The piston of our small Stirling engine is a thin cup, and its wall mustn't be drilled. We need a piece inside it to hold the connecting rod's pin.

From the cup's floor and axis: the cup is 7 mm across and 7.5 mm deep, with a flat floor to glue to. The pin is a 1.5 x 6 mm steel dowel, lying across the axis at 4.5 mm height. The rod ends in an eye 2.6 mm across and 2.15 mm wide, centred on the axis. Give it about 0.15 mm of play on each side. The rod swings 7° either way about the pin, and its shank rises 1.05 mm to one side of the pin's centre.

Loads are tiny, 0.3 N at most, but the pin must never work its way out. The piece stays below 60 °C. Build rate: 20,000 a year.

The piece is a small fork: a solid foot 2.5 mm high with two cheeks above it. The slot is 2.45 mm wide at its floor, which gives the eye its 0.15 mm each side. It runs right across, so the rod can swing. The eye clears the slot's floor by 0.7 mm.

The pin lies 1.7 mm deep in each cheek. It can't escape, because the cup's wall is only 0.5 mm beyond each end. No clip or glue is needed.

The body is 6.8 mm round, for a glue gap of 0.1 mm, and 6.5 mm high, so it ends 1 mm below the cup's rim. Two flats, 6 mm apart, give the gate and the drill a square face and keep the gate's stub clear of the cup.

ABS is ample for 0.3 N. The fork is moulded with a straight pull, then both cheeks are drilled in line, as a moulded cross hole would need side cores.

CAD program (FreeCAD, mm):

```python
"""Piston yoke."""

import math

import FreeCAD as App
import Part
from FreeCAD import Vector

DRAFT = 0.6  # degrees, on the deep moulded walls
EDGE_R = 0.4
GLUE_GAP = 0.2  # on the diameter
PLATE_T = 2.5  # the engine's hot plate, from whose underside the heights ending in _Z are counted
SEAL_T = 1  # clear double-sided acrylic foam tape, which gives as the plate and the cover warm
COVER_H = 14
AXLE_H = 54.5  # above the lid
PISTON_L = 12
CUP_D, CUP_DEPTH = 7, 7.5
YOKE_H, YOKE_FLOOR, YOKE_FLATS = 6.5, 2.5, 6  # the flats take the gate and the drill
WRIST_H = 9  # piston pin above the piston's underside
PIN_D = 1.5
CRANK_R = 5  # half the stroke
WIRE_D = 0.5  # spring-temper stainless wire; both eyes get a trace of PTFE grease
ROD_L = 42.5  # between the eyes
COILS, COIL_PITCH = 3, 0.55  # the eyes are close wound, to hold the rod square
EYE_PLAY = 0.15  # each side of an eye
EYE_ROOM = COILS * COIL_PITCH + WIRE_D + 2 * EYE_PLAY  # the slot's width at its floor
RIM_Z = PLATE_T + SEAL_T
LID_Z = RIM_Z + COVER_H
AXLE_Z = LID_Z + AXLE_H
CRANK_Z = AXLE_Z - CRANK_R
WRIST_Z = CRANK_Z - ROD_L
PISTON_Z = WRIST_Z - WRIST_H
YOKE_Z = PISTON_Z + PISTON_L - CUP_DEPTH
drilled = True

r = (CUP_D - GLUE_GAP) / 2
y = YOKE_FLATS / 2
slope = math.tan(math.radians(DRAFT))
y_top = y - YOKE_H * slope
slot_y = EYE_ROOM / 2
slot_y_top = slot_y + (YOKE_H - YOKE_FLOOR) * slope

# the flats and the slot, seen along X
profile = [
    (-y, 0),
    (y, 0),
    (y_top, YOKE_H),
    (slot_y_top, YOKE_H),
    (slot_y, YOKE_FLOOR),
    (-slot_y, YOKE_FLOOR),
    (-slot_y_top, YOKE_H),
    (-y_top, YOKE_H),
    (-y, 0),
]
outline = Part.makePolygon([Vector(-CUP_D / 2, py, pz) for py, pz in profile])
yoke = Part.Face(outline).extrude(Vector(CUP_D, 0, 0))

# the two long edges of the slot's floor
floor_edges = [
    e
    for e in yoke.Edges
    if abs(e.CenterOfMass.x) < 1 and abs(e.CenterOfMass.z - YOKE_FLOOR) < 0.1
]
yoke = yoke.makeFillet(EDGE_R, floor_edges)

# the round, turned to put its seam outside the flats
body = Part.makeCone(r, r - YOKE_H * slope, YOKE_H)
body.rotate(Vector(0, 0, 0), Vector(0, 0, 1), 90)
yoke = yoke.common(body)

if drilled:
    pin = Part.makeCylinder(
        PIN_D / 2, CUP_D, Vector(0, -CUP_D / 2, WRIST_Z - YOKE_Z), Vector(0, 1, 0)
    )
    yoke = yoke.cut(pin)

result = yoke
Part.show(result)
```
